Two uprights carry a turning vacuum chamber above its cabinet. Please design them as one part.

Heights count from the cabinet's top rail, which is 40 mm wide. The uprights stand on its middle line with their axes 280 apart. A steel plate lies across both tops, its underside at 557, with a hole of 9 over each axis. At full payload it loads each upright with 1.6 kN, acting 34 behind the axis.

A tie joins the two at 250. The left one also holds the bracket of the chamber's brake. This bears on the front and the outer side, both 20 from the axis, and has two holes of 6.6 on the outer side's middle line, at 459 and 509. Tie and bracket must be adjustable in height during assembly.

It stands in a dry laboratory. We need 60 a year.

The brief asks for a column that holds other parts on its sides at heights set during assembly. I therefore use extruded profile, 40 square, in 6063-T6, with a slot of 8.2 along each side. Nuts slide in the slots, so no side holes are drilled, and one piece serves left and right.

It is sawn to 557 and tapped at the top. The section has about 710 mm², so the weight gives 1,600 / 710 = 2.3 MPa. The offset adds 1,600 x 34 / 5,260 = 10 MPa, which is still little.

The core hole of 6.8 is the tapping size for M8, so it needs no drilling. The thread is 22 deep. The load hangs 14 behind the upright's rear face, so the plate tips over that edge and pulls its screw with 1,600 x 14 / 20 = 1.1 kN.

The foot is a plain saw cut; brackets in the side slots hold it to the rail.

The model, in CadQuery:

```python
"""Main upright."""

import cadquery as cq

PROFILE, PROFILE_R, PROFILE_CORE, PROFILE_VOID, VOID_PITCH = 40, 3, 6.8, 6, 30
SLOT, SLOT_LIP, SLOT_DEEP, SLOT_ROOM, SLOT_FLOOR = 8.2, 4.5, 12.2, 20, 12
HALF = PROFILE / 2
UPRIGHT_THREAD = 22
CAB_TOP = 505
MAST_TOP = 1062


def both_sides(half):
    """A closed outline from its right half."""
    return [*half, *[(-x, y) for x, y in reversed(half)]]


def profile(length):
    """Aluminium profile 40 x 40 with four slots of 8."""
    lip, floor = HALF - SLOT_LIP, HALF - SLOT_DEEP
    slot = both_sides([(SLOT_FLOOR / 2, floor), (SLOT_ROOM / 2, floor + (SLOT_ROOM - SLOT_FLOOR) / 2), (SLOT_ROOM / 2, lip), (SLOT / 2, lip), (SLOT / 2, HALF)])
    groove = cq.Workplane("XY").polyline(slot).close().extrude(length)
    voids = (
        cq.Workplane("XY")
        .rarray(VOID_PITCH, VOID_PITCH, 2, 2)
        .rect(PROFILE_VOID, PROFILE_VOID)
        .extrude(length)
    )
    body = cq.Workplane("XY").rect(PROFILE, PROFILE).extrude(length).edges("|Z").fillet(PROFILE_R)
    for angle in (0, 90, 180, 270):
        body = body.cut(groove.rotate((0, 0, 0), (0, 0, 1), angle))
    core = cq.Workplane("XY").circle(PROFILE_CORE / 2).extrude(length)
    return body.cut(voids).cut(core)


top = MAST_TOP

bar = profile(top - CAB_TOP)
thread = (
    cq.Workplane("XY", origin=(0, 0, top - CAB_TOP))
    .circle(8 / 2)
    .extrude(-UPRIGHT_THREAD)
)

result = bar.cut(thread)
```
